- Four of these carry an arm rest above a metal frame, through a thin plastic tray, so that the screws clamp metal only.
- Datum: the frame's top face. The frame is 10 mm thick, with reamed 9 mm holes.
- The tray's skin lies from 20 to 23 mm above the datum, with 12 mm holes. The spacer should also support it from below.
- The arm rest has 11.4 mm sockets from 23 mm upward. In each, the brass flange of an M6 insert has to bear on metal at 24.8 mm.
- An M6 screw comes up from below, with a washer against the frame, and clamps with about 5 kN.
- The patient's arm adds 40 N. Spacers must stay put while the tray is lowered over them.
- 400 a year.

Everything here sits on one axis at set heights, so this is a turned part, in 6061 aluminium with a 6.6 mm bore for the screw.

The foot is 9.03 mm across, pressed into the 9 mm hole, so the spacer stands by itself while the tray comes down. It is 9.5 mm long in a 10 mm frame: the washer then bears on the frame and can't push the spacer out.

The body is 14 mm across and ends at 20 mm, where its shoulder supports the tray's skin. From there an 11 mm collar rises 4.8 mm, through the skin and into the arm rest's socket, which it locates with 0.2 mm to each side. The insert's flange lands on its end. With the lead-in taken off, that face has 51 mm², so 5 kN makes about 100 MPa, well under the alloy's yield.

The part in CadQuery (millimetres):

```python
"""Rest spacer. Pressed into the frame; its collar passes the tray top into the arm rest, and the flange of the insert bears on it."""

import cadquery as cq

CLEAR = {3: 3.4, 4: 4.5, 5: 5.5, 6: 6.6, 8: 9.0}
WALL = 3
TRAY_Z = 694
BAY_Z = 730
FRAME_Z, FRAME_T = TRAY_Z + WALL, 10
FRAME_TOP = FRAME_Z + FRAME_T
SPACER_D = 14
SPACER_SEAT = 9
SPACER_TIGHT = 0.03
SPACER_COLLAR = 11
SPACER_L, SEAT_L, SPACER_PILOT_L = BAY_Z - WALL - FRAME_TOP, FRAME_T - 0.5, 1.8
LEAD_IN = 0.3

result = (
    cq.Workplane("XY")
    .circle(SPACER_D / 2)
    .extrude(SPACER_L)
    # collar
    .faces(">Z")
    .workplane()
    .circle(SPACER_COLLAR / 2)
    .extrude(WALL + SPACER_PILOT_L)
    .faces(">Z")
    .edges()
    .chamfer(LEAD_IN)
    # press-fit foot
    .faces("<Z")
    .workplane()
    .circle((SPACER_SEAT + SPACER_TIGHT) / 2)
    .extrude(SEAT_L)
    .faces("<Z")
    .edges()
    .chamfer(LEAD_IN)
    # screw clearance
    .faces("<Z")
    .workplane()
    .hole(CLEAR[6])
)
```
